Two small pulleys on the back of a finger's base need a cover that keeps them on their pins and backs up the pins' free ends. Sizes run rearward from the plate's face, sideways from its middle plane, and up from its underside; the plate is 34 mm high. The pulleys, 5.5 mm across and 4 wide, sit 12 mm to the side, on 2 mm pins that end 6 mm behind the face. The lower is fixed at height 8; the upper is set anywhere from 18 to 23. A line of 10 N a strand reaches them from a hole 18.5 to the side at height 11.75. An air fitting fills a 6.9 mm radius round the middle at height 18. A taut 1 mm cord leaves at 18.5, height 27, and turns inward behind the cover. Countersunk M2 screws, 6 mm long, go in at 11, height 31.4, and at 4, height 3. Twenty a year, removed often for adjustment.

Since the line comes in from the side, the cover is a bridge, open left and right and standing on a pillar at each end. Its 4.4 mm of clear depth gives the pulleys 0.2 mm on both sides.

The 2.1 mm roof has a 2.3 mm hole for the lower pin and an upright slot for the upper one, which therefore stays free to move when the tension is changed. The slot holds that pin only sideways. The stiff pins carry the line's pull themselves. If the lower one tilts, the cover catches it; the upper one can lean down its slot, the way the line pulls it, until its pulley rubs on the roof. Both openings go right through the roof, so a pin that works loose can slide out to the rear: only the glue in its seat keeps it in.

So the cover as drawn does not back up the pins' free ends as it should, and two things must change. The slot's lower end must lie right under the upper pin, its centre at the height that pin is set to; each setting then needs its own cover. And both openings must be closed behind: the bridge grows from 6.5 to 7.5 mm and the openings still stop at 6.5, which leaves 1 mm of roof 0.5 mm behind the pins' ends.

The bridge is 8 mm wide and starts 7 mm from the middle, just clear of the fitting. A 2 mm foot leaves the screws 4 mm of bite, and its lower end reaches inward under the fitting to its screw. The outer rear edge is broken by 0.5 mm where the cord may rub. PLA does for such loads, and printed on its outer edge the bridge needs no support.

The part in FreeCAD (millimetres):

```python
"""Far plate cover. A bridge that keeps the two pulleys on their pins, whose outer ends stand with play in its roof."""

import FreeCAD as App
import Part
from FreeCAD import Vector

BASE_H = 34
M2_CLEAR = 2.4
PULLEY_Y = 12
FIXED_Z = 8
BRIDGE_Y, BRIDGE_W, BRIDGE_H, BRIDGE_GAP = 11, 8, 6.5, 4.4
BRIDGE_Z, PILLAR_T, FOOT_T = (2.5, 28.8), 2.2, 2
FOOT_Y, FOOT_H = 1, 6
BRIDGE_EDGE = 0.5  # broken where a taut tendon may touch it
COVER_SCREWS = [(11, 31.4), (4, 3)]
PIN_CLEAR = 2.3
PIN_SLOT = (17.5, 23.2)
SUNK_D = 3.8

X = Vector(1, 0, 0)
low, high = BRIDGE_Z
side = BRIDGE_Y - BRIDGE_W / 2

base = Part.makeBox(FOOT_T, BRIDGE_W, BASE_H, Vector(0, side, 0))
bridge = Part.makeBox(BRIDGE_H, BRIDGE_W, high - low, Vector(0, side, low))
edges = [
    e for e in bridge.Edges
    if abs(e.CenterOfMass.x - BRIDGE_H) < 1e-6 and abs(e.CenterOfMass.y - side - BRIDGE_W) < 1e-6
]
bridge = bridge.makeChamfer(BRIDGE_EDGE, edges)
gap = Part.makeBox(BRIDGE_GAP, BRIDGE_W, high - low - 2 * PILLAR_T, Vector(0, side, low + PILLAR_T))
foot = Part.makeBox(FOOT_T, side - FOOT_Y, FOOT_H, Vector(0, FOOT_Y, 0))
part = base.fuse(bridge).cut(gap).fuse(foot).removeSplitter()

r = PIN_CLEAR / 2
pin_hole = Part.makeCylinder(r, BRIDGE_H, Vector(0, PULLEY_Y, FIXED_Z), X)
z1, z2 = PIN_SLOT
a, b = Vector(0, PULLEY_Y - r, z1), Vector(0, PULLEY_Y + r, z1)
c, d = Vector(0, PULLEY_Y + r, z2), Vector(0, PULLEY_Y - r, z2)
outline = Part.Wire([
    Part.Arc(a, Vector(0, PULLEY_Y, z1 - r), b).toShape(),
    Part.LineSegment(b, c).toShape(),
    Part.Arc(c, Vector(0, PULLEY_Y, z2 + r), d).toShape(),
    Part.LineSegment(d, a).toShape(),
])
pin_slot = Part.Face(outline).extrude(X * BRIDGE_H)
part = part.cut(pin_hole).cut(pin_slot)

for y, z in COVER_SCREWS:
    part = part.cut(Part.makeCylinder(M2_CLEAR / 2, FOOT_T, Vector(0, y, z), X))
    part = part.cut(Part.makeCone(SUNK_D / 2, 0, SUNK_D / 2, Vector(FOOT_T, y, z), -X))

result = part.removeSplitter()
Part.show(result)
```
